This cup holds 1 ml of metal, measured cold, up to 19 g of gold, while it melts and evaporates in high vacuum. It stands mouth up in a basket of bare, live heater wire and must not short the turns.

Heights are from the centre plane of the basket's smallest turn. The wire touches an inner cone of 52 degrees included angle, 2.5 mm in diameter at the datum and 18.1 mm at 16 mm height. The highest wire ends at 16.8 mm. A shutter limits the cup to 21 mm, and nothing of it may reach below the datum.

The wire runs at 1,800 °C for minutes and 1,600 °C for hours. Users lift the cup out with fingers or tongs once it is cold, and keep one for each metal. Some lay a loose lid in the mouth, 16.8 mm across and 1 mm thick, level with the rim. Plan for 2,000 cups a year.

Live wire at 1,800 °C calls for an insulator that bears more than that in vacuum. Hot-pressed boron nitride without binder stands 1,850 °C for short times and 1,600 °C for hours, and it can be turned dry from rod.

The outside is a cone of 26 degrees half angle, so the cup centres and stops itself in the wire yet does not lock. Its foot, rounded with R1, sits 0.9 mm above the datum. The cone reaches 19 mm diameter at 16.9 mm, just over the highest wire, and the 2 mm band above it is free to grip.

The cavity opens to 16 mm and holds 1.23 ml, which leaves freeboard over the charge: 19 g of gold takes 1.1 ml once molten. A counterbore of 17 by 1 mm takes the lid.

One set-up does it all, mouth outward: drill, bore, turn the cone, part off at the tip. Hence the 118 degree floor, blended into the wall with R1, a wall of at least 1 mm and a chamfered rim.

The model, in CadQuery:

```python
"""Crucible, mouth up. Z = 0 is the underside of the foot, 0.9 mm above the datum of the brief."""

from math import radians, tan
import cadquery as cq

TAPER = 26  # half angle of basket and crucible alike
SLOPE = tan(radians(TAPER))
RIM_D = 19  # wider than the basket's mouth, so that the band stands clear for fingers or tongs
CUP_H = 18
BAND_H = 2
RIM_CHAMFER = 0.2
FOOT_ROUND = 1
STEP_D = 17
STEP_DEPTH = 1
CAVITY_D = 16
FLOOR_T = 2
FLOOR_D = 4.2
FLOOR_ANGLE = 118  # a drill's point
FLOOR_ROUND = 1
BAND_Z = CUP_H - BAND_H
STEP_Z = CUP_H - STEP_DEPTH
FLOOR_Z = FLOOR_T + FLOOR_D / 2 / tan(radians(FLOOR_ANGLE / 2))
FOOT_R = RIM_D / 2 - BAND_Z * SLOPE

cavity = (
    cq.Workplane("XZ")
    .polyline([(0, FLOOR_T), (FLOOR_D / 2, FLOOR_Z), (CAVITY_D / 2, STEP_Z), (0, STEP_Z)])
    .close()
    .revolve(360, (0, 0), (0, 1))
    .edges("%CIRCLE")
    .edges("<Z")
    .fillet(FLOOR_ROUND)
)

crucible = (
    cq.Workplane("XZ")
    .polyline([(0, 0), (FOOT_R, 0), (RIM_D / 2, BAND_Z), (RIM_D / 2, CUP_H), (0, CUP_H)])
    .close()
    .revolve(360, (0, 0), (0, 1))
    .faces(">Z")
    .edges()
    .chamfer(RIM_CHAMFER)
    .faces("<Z")
    .edges()
    .fillet(FOOT_ROUND)
    .faces(">Z")
    .workplane(origin=(0, 0, CUP_H))
    .hole(STEP_D, STEP_DEPTH)
    .cut(cavity)
)

result = crucible
```
